- Joins the plastic cutting disc of a robotic mower to its motor's shaft.
- Datum: the shaft's shoulder; all sizes run downward from it.
- Shaft: 8 mm, 18 mm long, with one flat 3 mm from its axis and an M4 thread in its end. The shoulder is 10 mm across.
- Disc: 2.5 mm thick, 14.2 mm bore, upper face at 16 mm, three 4.2 mm holes on a 22 mm circle.
- A fixed guard with a 36 mm hole surrounds the hub from 12.2 to 14.7 mm.
- 3,000 rpm, both ways; 0.18 N m peak, with knocks when blades meet stones.
- Wet grass. Owners may take the disc off to clean it.
- 60,000 a year.

The disc must run true at 3,000 rpm and survive being unscrewed, which calls for metal threads and a close bore. Aluminium 6061-T6 turns quickly from bar and stands the wet. The bore is 0.04 mm larger in radius than the shaft, and its flat is broached. Peak torque presses that flat with only about 4 MPa.

A 14 mm neck runs the full 18.5 mm. Its top meets the shaft's shoulder. Its foot ends 0.5 mm beyond the shaft, so a screw and washer in the shaft's end clamp the hub and not the shaft.

The same neck centres the disc's bore. Above the disc a 30 mm flange, 8 mm thick, has three tapped M4 holes, so a 10 mm screw has 7.5 mm of thread behind the disc. The flange turns inside the guard's hole with 3 mm of room all round.

CAD program (build123d, mm):

```python
"""Disc hub. z points up; the shaft's shoulder, from which the brief measures down, is at z = 75."""

import math
from build123d import *

THIN = 2.5  # the disc's thickness
MOTOR_SHAFT = 8
HUB_Z = 59
HUB_SCREW_R = 11


def polar(r, angle, x=0, y=0):
    return x + r * math.cos(math.radians(angle)), y + r * math.sin(math.radians(angle))


def turned(*profile):
    """A solid of revolution about z, from (radius, height) points."""
    return Solid.revolve(Face(Wire.make_polygon([(r, 0, z) for r, z in profile])), 360, Axis.Z)


HUB_SCREWS = [polar(HUB_SCREW_R, 60 + 120 * k) for k in range(3)]
HUB_TOP = 75
HUB_D = 14
HUB_FLANGE_D = 30
HUB_FLANGE_T = 8
MOTOR_FLAT = 3
HUB_PLAY = 0.04

r, flange, foot = HUB_D / 2, HUB_FLANGE_D / 2, HUB_Z - THIN
with BuildPart() as hub:
    add(turned((0, foot), (r - 0.4, foot), (r, foot + 0.4), (r, HUB_Z), (flange - 0.4, HUB_Z), (flange, HUB_Z + 0.4), (flange, HUB_Z + HUB_FLANGE_T - 0.4), (flange - 0.4, HUB_Z + HUB_FLANGE_T),
               (r, HUB_Z + HUB_FLANGE_T), (r, HUB_TOP - 0.4), (r - 0.4, HUB_TOP), (0, HUB_TOP)))
    with BuildSketch(Plane.XY.offset(foot)):  # for an 8 mm shaft with one flat
        Circle(MOTOR_SHAFT / 2 + HUB_PLAY)
        with Locations((MOTOR_FLAT + HUB_PLAY, 0)):
            Rectangle(4, 12, align=(Align.MIN, Align.CENTER), mode=Mode.SUBTRACT)
    extrude(amount=HUB_TOP - foot, mode=Mode.SUBTRACT)
    with Locations(*((x, y, HUB_Z + HUB_FLANGE_T) for x, y in HUB_SCREWS)):
        Hole(2)  # M4

result = hub.part
```
